A vertical ram carries a lug at each end of its stroke. The lug hits a fixed buffer if the axis overruns.

Datum: u = 0 on the buffer's axis, u positive toward the ram's middle; w = 0 on the face of the steel seat that carries the lug, w positive toward the carriage.

- Seat: from u = 39, 12.5 mm thick. A rail's shoulder starts at u = 88.
- A rack lies on the ram's side of the seat plane, from w = -12 to -36. Its teeth end at u = 31.
- Buffer: 50 mm in diameter, axis within 0.5 mm of w = 0. Its whole face must be met.
- The carriage plate passes at w = 35.5. A flat limit switch on it, with its face at w = 27.5, senses the lug's foot as it passes.
- Load: 15 kN along the stroke, rare.
- Indoors, greasy. 120 a year.

The lug has to sit on the seat yet meet a buffer beyond the rack, so it steps round the teeth.

I saw it from S235 flat, 105 x 75 x 50 mm, and mill away half the depth over the foot. The foot is 25 mm thick and bears on the seat. The full-depth head is 52 mm wide, covers the buffer and ends 4 mm short of the teeth. The head is centred on the seat's plane, so the blow hardly tries to lift the foot.

It does try to turn it: 15 kN x 67 mm = 1.0 kN m. Two 10 mm pins, 54 mm apart, take this as about 19 kN each, or 20 kN with their share of the direct load. Two M10 screws between them only clamp, with heads sunk 11 mm.

The section through the holes sees about 90 MPa. Drilling comes before the step, while the block still lies flat.

The part in CadQuery (millimetres):

```python
"""Stop lug. z = 0 bears on the seat, and x = 0 is at u = 27.5; the head reaches round the rack and covers the whole buffer."""

import cadquery as cq

LUG = (105, 75, 50)
LUG_FOOT = 25
LUG_HEAD = 52
LUG_SINK = 11
LUG_SCREWS, LUG_PINS = [(39.5, -10), (39.5, 10)], [(39.5, -27), (39.5, 27)]
CLEAR = {4: 4.5, 5: 5.5, 6: 6.6, 8: 9, 10: 11, 12: 13.5, 16: 17.5}

w, h, deep = LUG
head = cq.Workplane("XY", origin=(-w / 2, 0, LUG_FOOT - deep)).box(
    LUG_HEAD, h, deep - LUG_FOOT, centered=(False, True, False)
)

result = (
    cq.Workplane("XY")
    .box(w, h, LUG_FOOT, centered=(True, True, False))
    .union(head)
    .faces(">Z")
    .workplane(origin=(0, 0, LUG_FOOT))
    .pushPoints(LUG_SCREWS)
    .cboreHole(CLEAR[10], 18, LUG_SINK, LUG_FOOT)
    .pushPoints(LUG_PINS)
    .hole(10, LUG_FOOT)
)
```
